- Takes the shake out of a greased dovetail slide in a microscope stage, and takes up its wear. Nobody may scrape or lap the slide by hand.
- Datum: left end and front face of the arm that contains the way.
- The way is 72 mm long, open at both ends and 2 mm deep. Its lower flank stands at 60° to the front face. The slider's flank runs parallel to it, 1.0 mm higher, measured vertically. This part fills that gap.
- Six M1.6 set screws with 120° cone points stand upright from below, 1.3 mm behind the front face. The first is 3.5 mm from the left end, the others follow every 13 mm.
- The slider travels 60 mm; at least 32 mm of it is always in the way.
- Forcing the drive one way with 0.3 N m presses the slider down with 157 N (300 N mm over a 1.91 mm radius).
- Wiped with ethanol, 5 to 40 °C.
- 1,500 a year.

A loose strip pushed up by screws lets the way be cut with ordinary tolerances and adjusted at assembly. I saw it from bevelled brass strip. Brass needs no coating against ethanol, so the thickness stays as supplied.

It is 0.8 mm thick, measured vertically, in the 1.0 mm gap. It slides in freely, and the 0.2 mm behind it takes up scatter. Later wear widens the gap, and the screws push the strip up after it. Front to back it measures 1.8 mm, 0.1 mm short of the way at each side. At 71.2 mm long it stays 0.4 mm inside each end of the arm.

The screws push upright against a sloping strip, which would slip sideways on plain points, and the moving slider would drag it along. Six drilled dimples, matched to the screws, hold it both ways. They leave 0.45 mm of brass above each point.

With 32 mm of slider in the way and screws every 13 mm, at least two always stand under it. One of them may still carry most of the 157 N.

The part in OpenSCAD (millimetres):

```openscad
// X gib. x = 0 is the arm's left end; y = 0 is the line of the screws, 1.3 mm behind the arm's front face.

$fn = 96;

FLANK = 60;
SLOPE = 1 / tan(FLANK);
DRILL_POINT = 1 / tan(118 / 2);
GIB_T = 0.8;
GIB_EDGES = [-1.2, 0.6];
GIB_END = 0.4;
DIMPLE_D = 1.7;
DIMPLE_FLOOR = 0.45;
ARM_L = 72;
X_GIB_SCREWS = [for (i = [0:5]) 3.5 + 13 * i];

start = 0;
end = ARM_L;
screws = X_GIB_SCREWS;

// The bevelled strip in (y, z); the screws stand along z, and z = 0 is the sliding face above them.
module gib_section() {
    front = GIB_EDGES[0];
    back = GIB_EDGES[1];
    polygon([
        [front, -front * SLOPE],
        [front, -front * SLOPE - GIB_T],
        [back, -back * SLOPE - GIB_T],
        [back, -back * SLOPE]
    ]);
}

// Drilled from below, with its point at z = 0.
module dimple() {
    r = DIMPLE_D / 2;
    point_h = r * DRILL_POINT;
    rotate_extrude()
        polygon([[0, 0], [0, -point_h - GIB_T], [r, -point_h - GIB_T], [r, -point_h]]);
}

difference() {
    translate([start + GIB_END, 0, 0])
        rotate([90, 0, 90])
            linear_extrude(height = end - start - 2 * GIB_END)
                gib_section();
    for (x = screws)
        translate([x, 0, -DIMPLE_FLOOR])
            dimple();
}
```
